- Holds a bending block up off the lower leg of a steel jaw, so that a moving arm can pass beneath the block.
- Drops by hand into a 15 mm hole through the leg, which is 8 mm thick. A fixed plate lies 6 mm below the leg.
- The arm's lower leg slides on the same surface and is 8 mm thick. The block must clear it.
- The block is 44 mm tall and must stay below the arm's upper leg, whose underside is 61.5 mm above the surface.
- The block's own pin, 14.6 mm across, stands 20 mm away, centre to centre.
- Load: the weight of the block only.
- One per tool, 3,000 a year, in an oily workshop.

The height of the head is what matters. At 10 mm it lifts the block 2 mm clear of the passing arm leg, and the block's top then lies at 54 mm, 7.5 mm below the upper leg.

The head is 20 mm across. That gives the block a broad seat and still leaves 2.7 mm to the neighbouring pin. The shank is 14.6 mm, so it drops into the 15 mm hole, and 8 mm long, so it ends level with the underside of the leg and touches nothing below.

With only a block's weight to bear, free-cutting steel is strong enough. The pin is turned in one piece from bar, tumbled and blackened, with 0.5 mm chamfers at both ends.

CAD program (CadQuery, mm):

```python
"""Support pin."""

import cadquery as cq

PIN_HOLE = 15
EDGE = 0.5
PIN_D = PIN_HOLE - 0.4
SUPPORT_D, SUPPORT_H = 20, 10
SUPPORT_L = 8
head_d = SUPPORT_D
head_h = SUPPORT_H
shank_d = PIN_D
length = SUPPORT_L
lead = EDGE

head = cq.Workplane("XY").circle(head_d / 2).extrude(head_h)
shank = cq.Workplane("XY").circle(shank_d / 2).extrude(-length)

pin = (
    head.union(shank)
    .faces(">Z").edges().chamfer(EDGE)
    .faces("<Z").edges().chamfer(lead)
)

result = pin
```
